Design the upper arm of a one-hand plier stapler. The palm rests on its rear, and its front drives the staple. Positions are forward of and above the main pivot's axis.
- Pivot: a 4 mm pin through both sides. A lower arm 14.1 mm wide sits between them.
- Two studs with 2.6 mm tails, one in each side, 94 forward and 11.5 up. A lever 17.5 mm wide works between the sides there.
- The blade's top edge bears on the arm 20 up. Its foot has a 1.7 mm hole, 142.5 forward.
- A leaf spring hooks in with a tongue 8 × 0.8 mm, 71 forward. Its other end presses up against a ceiling 11 up, about 13 behind the pivot.
- Staple strips, 101 long and 9.3 wide, enter from above into a track that starts 147 forward.
- Hard squeeze: 360 N up at the blade, 280 N down at each stud.
- Bright finish, comfortable in the palm; 200,000 a year.

The arm has to be a ceiling, two side walls and a smooth handle at once, so I draw it in one piece from 1 mm S355 sheet, then polish and chrome it. Holes and window are pierced after drawing, so that the draw doesn't distort them.

The head is 20 mm wide, which leaves 18 inside for the 17.5 mm lever. Its roof is 21 mm above the pivot, so the blade bears on the inside at 20. Between 68 and 30 mm forward it blends down into a grip 17 mm wide, its top 12 above the pivot, with rounded shoulders for the palm.

The window runs from 74.5 to 137 mm forward and is 9.6 to 11 mm wide. It is shorter than a strip, which goes in rear end first under the roof. Behind it a small slot takes the spring's tongue.

At the studs the bending is 360 × 53 = 19,000 N mm. Two walls 18 mm deep, with the strips of roof beside the window, carry it at about 155 MPa. The window's rear corners are the spot to test.

The model, in FreeCAD:

```python
"""Driver arm."""

import FreeCAD as App
import Part
from FreeCAD import Vector
from math import hypot, pi, sin, tan

PIN_HOLE = 4.25
STUD = (-94, 11.5)
STUD_HOLE = 2.8
RIVET_X = -142.5
RIVET_HOLE = 1.7
ARM_T, ARM_W, ARM_TOP, ARM_R = 1, 20, 21, 3.5
ARM_NOSE, ARM_NOSE_W, ARM_NOSE_R, ARM_TAPER_X = -151, 16.5, 4.5, -118
GRIP_W, GRIP_TOP, GRIP_END = 17, 12, 22
GRIP_SHOULDER = (5, 9)  # width and height of the rounded shoulder under the palm
WAIST_X, WAIST_L, WAIST_STEPS = -68, 38, 10  # here the head blends into the grip
ARM_SIDE = [(-155, 8.7), (-53, -0.7, 200), (20.5, -5.8, 8), (GRIP_END, GRIP_TOP - 1), (GRIP_END, 25), (-155, 25)]
WINDOW = [(-137, 4.8, 1), (ARM_TAPER_X, 5.5), (-74.5, 5.5, 1)]
HOOK_SLOT = [(-72.8, 2, 0.5), (-71.6, 2.9, 0.5), (-71.6, 4.4, 0.3), (-70.4, 4.4, 0.3)]  # its narrow ends locate the leaf spring's tongue


def outline(corners):
    """A face within corners (x, y) or (x, y, radius)."""
    points = [Vector(c[0], c[1], 0) for c in corners]
    bends = []
    for i, (x, y, *r) in enumerate(corners):
        corner = points[i]
        if not r:
            bends.append((corner,))
            continue
        back = (points[i - 1] - corner).normalize()
        ahead = (points[(i + 1) % len(points)] - corner).normalize()
        half_angle = back.getAngle(ahead) / 2
        reach = r[0] / tan(half_angle)
        middle = corner + (back + ahead).normalize() * (r[0] / sin(half_angle) - r[0])
        bends.append((corner + back * reach, middle, corner + ahead * reach))

    edges = []
    for i, bend in enumerate(bends):
        edges.append(Part.LineSegment(bends[i - 1][-1], bend[0]).toShape())
        if len(bend) == 3:
            edges.append(Part.Arc(*bend).toShape())
    return Part.Face(Part.Wire(edges))


def both_sides(half):
    """The corners of a whole plan, from those on one side of the x axis."""
    return [(x, -y, *r) for x, y, *r in half] + half[::-1]


def arm_form(inset):
    """The driver arm's outside, or with inset its inside, as a solid that runs on past the trimmed edges."""
    bottom = -12
    plan = both_sides([(ARM_NOSE + inset, ARM_NOSE_W / 2 - inset, ARM_NOSE_R - inset),
                       (ARM_TAPER_X, ARM_W / 2 - inset, 200 - inset), (WAIST_X, ARM_W / 2 - inset)])
    head = outline(plan).translated(Vector(0, 0, bottom)).extrude(Vector(0, 0, ARM_TOP - inset - bottom))
    roof_edges = [
        e for e in head.Edges
        if e.CenterOfMass.z > ARM_TOP - inset - 0.001 and e.CenterOfMass.x < WAIST_X - 0.001
    ]
    head = head.makeFillet(ARM_R - inset, roof_edges)

    sections = []
    for s in (k / WAIST_STEPS for k in range(WAIST_STEPS + 1)):
        blend, slope = (1 - s) ** 3 * (1 + 3 * s), 12 * s * (1 - s) ** 2 * (ARM_TOP - GRIP_TOP) / WAIST_L
        top, width, across, high = (
            grip + (head_size - grip) * blend
            for head_size, grip in zip((ARM_TOP, ARM_W, ARM_R, ARM_R), (GRIP_TOP, GRIP_W, *GRIP_SHOULDER))
        )
        drop = inset * hypot(1, slope)  # keeps the thickness where the roof slopes
        side = width / 2 - inset
        x = WAIST_X + s * WAIST_L
        flat = width / 2 - across
        spring = top - high
        rise = high - drop
        right = Part.Ellipse(Vector(x, flat, spring - rise), Vector(x, side, spring), Vector(x, flat, spring))
        left = Part.Ellipse(Vector(x, -flat, spring + rise), Vector(x, -side, spring), Vector(x, -flat, spring))
        walls = Part.makePolygon([
            Vector(x, -side, spring),
            Vector(x, -side, bottom),
            Vector(x, side, bottom),
            Vector(x, side, spring),
        ])
        sections.append(Part.Wire([
            Part.ArcOfEllipse(right, pi / 2, pi).toShape(),
            Part.LineSegment(Vector(x, flat, top - drop), Vector(x, -flat, top - drop)).toShape(),
            Part.ArcOfEllipse(left, 0, pi / 2).toShape(),
            *walls.Edges,
        ]))
    waist = Part.makeLoft(sections, True, False, False, 8)
    waist_end = max(waist.Faces, key=lambda f: f.CenterOfMass.x)
    grip_form = waist_end.extrude(Vector(GRIP_END + 6 - WAIST_X - WAIST_L, 0, 0))
    return head.fuse(waist.fuse(grip_form))


side_form = (
    outline(ARM_SIDE)
    .translated(Vector(0, 0, -ARM_W))
    .extrude(Vector(0, 0, 2 * ARM_W))
    .rotated(Vector(0, 0, 0), Vector(1, 0, 0), 90)
)
pin_hole = Part.makeCylinder(PIN_HOLE / 2, 2 * ARM_W, Vector(0, -ARM_W, 0), Vector(0, 1, 0))
stud_hole = Part.makeCylinder(STUD_HOLE / 2, 2 * ARM_W, Vector(STUD[0], -ARM_W, STUD[1]), Vector(0, 1, 0))

below_roof = Vector(0, 0, ARM_TOP - 2 * ARM_T)
through_roof = Vector(0, 0, 4 * ARM_T)
window = outline(both_sides(WINDOW)).translated(below_roof).extrude(through_roof)
hook_slot = outline(both_sides(HOOK_SLOT)).translated(below_roof).extrude(through_roof)
rivet_hole = Part.makeCylinder(RIVET_HOLE / 2, 4 * ARM_T, Vector(RIVET_X, 0, ARM_TOP - 2 * ARM_T))

result = (
    arm_form(0)
    .cut(arm_form(ARM_T))
    .common(side_form)
    .cut(pin_hole)
    .cut(stud_hole)
    .cut(window)
    .cut(hook_slot)
    .cut(rivet_hole)
)
Part.show(result)
```
